On a gear shaft in a machine skate, a gear wheel and a roller bearing are clamped in one row by a screw at the shaft's end. This part passes the clamping force from the wheel to the bearing.
- The gap between the wheel's face and the bearing's inner ring is 11 mm.
- The shaft there is 40 mm in diameter, and the part must slide over it.
- The wheel's face is solid outside a diameter of 39.3 mm. The inner ring's face reaches out to 52 mm, and the standing outer ring must not be touched.
- A circlip round it leaves 69 mm free.
- Clamping force: up to 18 kN from one M8 screw. It turns with the shaft and carries no torque.
- Greased; 600 a year.

A plain ring is enough, since the torque passes through the wheel's own bore. It is turned from S235 and faced on both ends, because those faces set where the wheel sits and whether it runs true.

The length is the 11 mm gap. A bore of 40.5 mm slides over the shaft without gripping it. The outside is 48 mm, so the ring bears on the inner ring only, 2 mm inside its edge.

With 0.3 mm broken off each corner, the end faces measure 438 mm². The full 18 kN presses on them with 41 MPa, which mild steel takes without hardening.

The model, in build123d:

```python
"""Wheel collar."""

from build123d import *

WALL = 20
ROLLER_BEARING = (40, 80, 28)  # BS2-2208, the sealed 22208: bore, outside, width
SLEEVE_BORE = 40.5
BEARING_PLATE_X = 158
BEARING_PLATE_T = 20
NOSE_LIP = 3
WHEEL_X, WHEEL_W = 103, 53
COLLAR_D = 48


def section(*points):
    """Half the section of a round piece, from (radius, height) corners; a third number breaks that corner."""
    corners = []
    for before, corner, after in zip(points[-1:] + points[:-1], points, points[1:] + points[:1]):
        here = Vector(*corner[:2])
        corners += [here + (Vector(*p[:2]) - here).normalized() * corner[2] for p in (before, after)] if corner[2:] else [here]
    return Plane.XZ * Face(Wire.make_polygon(corners))


NOSE_L = BEARING_PLATE_T + WALL
NOSE_BEARING_X = BEARING_PLATE_X + NOSE_L - NOSE_LIP - ROLLER_BEARING[2]
COLLAR_L = NOSE_BEARING_X - WHEEL_X - WHEEL_W
bore = SLEEVE_BORE
outside = COLLAR_D
width = COLLAR_L
edge = 0.3

with BuildPart() as piece:
    revolve(section((bore / 2, 0, edge), (outside / 2, 0, edge), (outside / 2, width, edge), (bore / 2, width, edge)), Axis.Z)

result = piece.part
```
